- Small half of a compound gear that spins on a fixed pin in a micro servo.
- Datum: the plastic thrust face round the pin, on the pin's axis.
- Pin: hardened steel, 1.0 mm, ground. Speed to 5,800 rpm, greased once for life.
- It carries a brass wheel with a plain 2.8 mm bore, face 0.1 to 0.8 mm above the datum, which brings 6.2 mN m at a stall. The wheel must clear the thrust face.
- It drives a wheel 6.0 mm away: 32 teeth, module 0.3, 20°, shift -0.55, face 1.1 to 1.8 mm up, rising at most 0.3 mm.
- The next gear on the pin stands on its top, 2.15 mm up.
- 100,000 needed each year.

This gear is also a fast bearing: 5,800 rpm on a 1 mm pin is 0.3 m/s. Phosphor bronze runs well on hardened steel with little grease, so the pinion needs no bush. Its reamed bore is 1.03 mm, for 0.03 mm of play.

The mating wheel and centre distance give 8 teeth, shifted by +0.55 against undercut, with a 3.26 mm tip. A hob could not run out against a wheel made in one with it, so the pinion is cut alone, straight through.

Its lower teeth are turned down to stubs 2.84 mm across. They bite into the wheel's 2.8 mm bore, and the full teeth above form its shoulder. Below them a plain collar, 1.9 mm across and 0.1 mm high, runs on the thrust face so that no tooth ends scrape it.

The part in CadQuery (millimetres):

```python
"""First pinion, standing on z = 0, the thrust face.

It is part of gear 1, drives gear 2 and bears gear 3 on its top; the servo's output gear lies over gear 2.
DECK_Z and the GEAR heights count from a seam of the case, 0.6 above the thrust face.
"""

import math
import cadquery as cq


class Gear:
    def __init__(self, teeth, shift, tip_d, backlash):
        self.teeth, self.shift, self.tip_d, self.backlash = teeth, shift, tip_d, backlash


MODULE = 0.3
PRESSURE_ANGLE, ROOT_R = 20, 0.1
MID_PINION = Gear(8, 0.55, 3.26, 0)
THIN_FACE = 0.7
END_PLAY, OUTPUT_PLAY, GEAR_2_PLAY = 0.15, 0.2, 0.1  # end float of gears 1 and 3, of the output, and of gear 2 under the output
TIP_GAP = 0.15
THRUST_D, THRUST_STEP = 1.9, 0.1  # the plain collar that gears 1 and 3 stand on
MID_HUB_D = 2.8
HUB_BITE = 0.04
RUNNING_PLAY = 0.03
LEAD_IN, BORE_LEAD_IN, BREAK = 0.3, 0.15, 0.1  # the usual lead-in, what a pinion's thin rim allows, and a broken edge
PIN_D = 1.0
DECK_Z = -0.7
GEAR_1_Z = DECK_Z + THRUST_STEP
GEAR_2_Z = GEAR_1_Z + THRUST_STEP + THIN_FACE + END_PLAY + TIP_GAP
GEAR_3_Z = GEAR_2_Z + THIN_FACE + GEAR_2_PLAY + OUTPUT_PLAY + TIP_GAP - THRUST_STEP
PINION_1_L = GEAR_3_Z - GEAR_1_Z


def flank(gear, r, side, tooth=0):
    """The point at radius r on one side (-1, 1) of an involute tooth; tooth 0 lies on +x."""
    alpha = math.radians(PRESSURE_ANGLE)
    phi = math.acos(min(1, MODULE * gear.teeth / 2 * math.cos(alpha) / r))
    half_tooth = (math.pi / 2 + 2 * gear.shift * math.tan(alpha) - gear.backlash / MODULE) / gear.teeth
    angle = side * (half_tooth + math.tan(alpha) - alpha - math.tan(phi) + phi) + tooth * math.tau / gear.teeth
    return r * math.cos(angle), r * math.sin(angle)


def toothed(gear, length):
    """A gear's outline, extruded to a length."""
    pitch_r, tip_r = MODULE * gear.teeth / 2, gear.tip_d / 2
    base_r, root_r = pitch_r * math.cos(math.radians(PRESSURE_ANGLE)), pitch_r - MODULE * (1.25 - gear.shift)
    radii = [base_r + (tip_r - base_r) * (k / 4) ** 1.5 for k in range(5)]
    outline = cq.Workplane("XY").moveTo(*flank(gear, root_r, -1))
    for k in range(gear.teeth):
        angle = k * math.tau / gear.teeth
        outline = (
            outline.lineTo(*flank(gear, base_r, -1, k))
            .spline([flank(gear, r, -1, k) for r in radii[1:]], includeCurrent=True)
            .threePointArc((tip_r * math.cos(angle), tip_r * math.sin(angle)), flank(gear, tip_r, 1, k))
            .spline([flank(gear, r, 1, k) for r in radii[-2::-1]], includeCurrent=True)
            .lineTo(*flank(gear, root_r, 1, k))
            .lineTo(*flank(gear, root_r, -1, k + 1))
        )
    return (
        outline.close()
        .extrude(length)
        .edges("|Z")
        .filter(lambda e: math.hypot(e.Center().x, e.Center().y) < (root_r + base_r) / 2)
        .fillet(ROOT_R)
    )


def pinion_profile(gear, hub_d, wheel_face, collar):
    """Radius and height from a pinion's lower end: its thrust collar, if it has one, and the stub teeth with their lead-in."""
    hub_r, shoulder, lead_in = (hub_d + HUB_BITE) / 2, collar + wheel_face, LEAD_IN - BREAK
    thrust = [(THRUST_D / 2, 0), (THRUST_D / 2, collar)] if collar else []
    return [*thrust, (hub_r - lead_in, collar), (hub_r, collar + lead_in), (hub_r, shoulder), (gear.tip_d / 2, shoulder)]


def pinion(gear, length, bore, profile):
    blank = (
        cq.Workplane("XZ")
        .polyline([
            (bore / 2, BORE_LEAD_IN), (bore / 2 + BORE_LEAD_IN, 0), *profile[:-1],
            (gear.tip_d, profile[-1][1]), (gear.tip_d, length), (bore / 2, length),
        ])
        .close()
        .revolve(360, (0, 0, 0), (0, 1, 0))
    )
    return blank.intersect(toothed(gear, length))


PINION_1 = MID_PINION, PINION_1_L, PIN_D + RUNNING_PLAY, pinion_profile(MID_PINION, MID_HUB_D, THIN_FACE, THRUST_STEP)

result = pinion(*PINION_1)
```
